In a flat robot joint reducer, this ring carries the fixed gear inside a turning housing, on sixty crossed 2 x 1.9 mm rollers whose circle is 39.5 mm across and lies 4.7 mm above the reducer's back face, the datum for all heights. It enters from behind through the housing's 39.6 mm bore; a 38 mm lip seal, pushed on from the front, touches it at 7.5 mm, and the gear seats at 9.5 mm with a 29.98 mm spigot 1.5 mm long, an O-ring of 30 x 0.5 mm and sixteen holes on a 34 mm circle, twelve for M2 screws and four for dowels that end in the gear. A flexing diaphragm lies below at 2.3 mm, the link tilts the bearing with up to 10 N m (48 N on the worst roller), grease must stay in, and 3,000 are needed a year.

The rollers run directly on this ring, so it is 100Cr6: turned from tube, drilled and tapped, hardened through, then ground at the raceway, pilot and seal land. A 90 degree vee fits rollers crossed at 45 degrees, and a 0.5 mm relief at its root gives the grinding wheel room to run out.

At 39 mm outside, the ring passes the 39.6 mm bore. Its lower face at 2.7 mm clears the diaphragm by 0.4 mm. Above 6.7 mm it steps down to the 38 mm seal land, which ends in a lead-in of about 20 degrees, 1.4 mm long, to spread the lip without cutting it.

The bore is 30 mm for the spigot, with a recess 0.4 mm deep that squeezes the O-ring by 20%. Sixteen M2 threads, 3.2 mm deep, are blind so that no grease creeps out. About 0.8 mm of steel remains between the drilled holes and the track's relief.

The model, in FreeCAD:

```python
"""Inner ring."""

import math
import FreeCAD as App
import Part
from FreeCAD import Vector

M2 = 2.0
M2_PITCH = 0.4
EDGE = 0.2  # broken edges
BRIM_T = 1.5
HOUSING_T = 10.0
SPLINE_PROUD = 2.0
SPLINE_T = 4.0
HOUSING_TOP = BRIM_T + HOUSING_T
TOP = HOUSING_TOP + SPLINE_PROUD
SPLINE_SEAT = TOP - SPLINE_T
ROLLER_D = 2.0
ROLLER_CIRCLE = 39.5
TRACK_Z = 4.7
VEE = ROLLER_D / math.sqrt(2)  # from the roller circle to where the flanks would meet
RELIEF_W, RELIEF_DEPTH = 0.5, 1.45  # grinding relief, from the roller circle
SEAL_LAND_D, SEAL_LAND_Z = 38.0, 6.7
LAND_LEAD = (0.5, 1.4)
GLAND_D, GLAND_DEPTH = 31.3, 0.4
INNER_D, INNER_BORE, INNER_T = 39.0, 30.0, 6.8
INNER_Z = SPLINE_SEAT - INNER_T
INNER_THREAD_DEPTH, INNER_DRILL_DEPTH = 3.2, 3.9
SPLINE_BOLT_CIRCLE = 34.0
SPLINE_SCREWS = 4  # between two of them lie a bolt hole, a dowel hole and a bolt hole
SPLINE_HOLES = 4 * SPLINE_SCREWS


def vee_groove(side):
    """Section (r, z) of a raceway with its relief; side is 1 for the outer and -1 for the inner."""
    half = [(0, VEE), (VEE - RELIEF_W / 2, RELIEF_W / 2), (RELIEF_DEPTH, RELIEF_W / 2)]
    return [(ROLLER_CIRCLE / 2 + side * r, z) for r, z in half + [(r, -z) for r, z in reversed(half)]]


def turned(section, z=0):
    """The solid of revolution about Z of a section (r, z), raised by z."""
    points = [Vector(r, 0, z + h) for r, h in section]
    face = Part.Face(Part.makePolygon(points + points[:1]))
    return face.revolve(Vector(0, 0, 0), Vector(0, 0, 1), 360)


# Carries the circular spline in the housing
tap_drill = M2 - M2_PITCH
lead_step, lead_length = LAND_LEAD
section = [
    (INNER_BORE / 2, INNER_Z + EDGE),
    (INNER_BORE / 2 + EDGE, INNER_Z),
    (INNER_D / 2 - EDGE, INNER_Z),
    (INNER_D / 2, INNER_Z + EDGE),
    (INNER_D / 2, SEAL_LAND_Z - EDGE),
    (INNER_D / 2 - EDGE, SEAL_LAND_Z),
    (SEAL_LAND_D / 2, SEAL_LAND_Z),
    (SEAL_LAND_D / 2, SPLINE_SEAT - lead_length),
    (SEAL_LAND_D / 2 - lead_step, SPLINE_SEAT),
    (GLAND_D / 2, SPLINE_SEAT),
    (GLAND_D / 2, SPLINE_SEAT - GLAND_DEPTH),
    (INNER_BORE / 2, SPLINE_SEAT - GLAND_DEPTH),
]
ring = turned(section).cut(turned(vee_groove(-1), TRACK_Z))

# An M2 thread under each hole of the spline, blind, so that no grease creeps out; the host's dowels end in the spline
down = Vector(0, 0, -1)
holes = []
for i in range(SPLINE_HOLES):
    angle = 2 * math.pi * i / SPLINE_HOLES
    pos = Vector(SPLINE_BOLT_CIRCLE / 2 * math.cos(angle), SPLINE_BOLT_CIRCLE / 2 * math.sin(angle), SPLINE_SEAT)
    thread = Part.makeCylinder(M2 / 2, INNER_THREAD_DEPTH, pos, down)
    drill = Part.makeCylinder(tap_drill / 2, INNER_DRILL_DEPTH, pos, down)
    holes.append(thread.fuse(drill))

result = ring.cut(Part.makeCompound(holes)).removeSplitter()
Part.show(result)
```
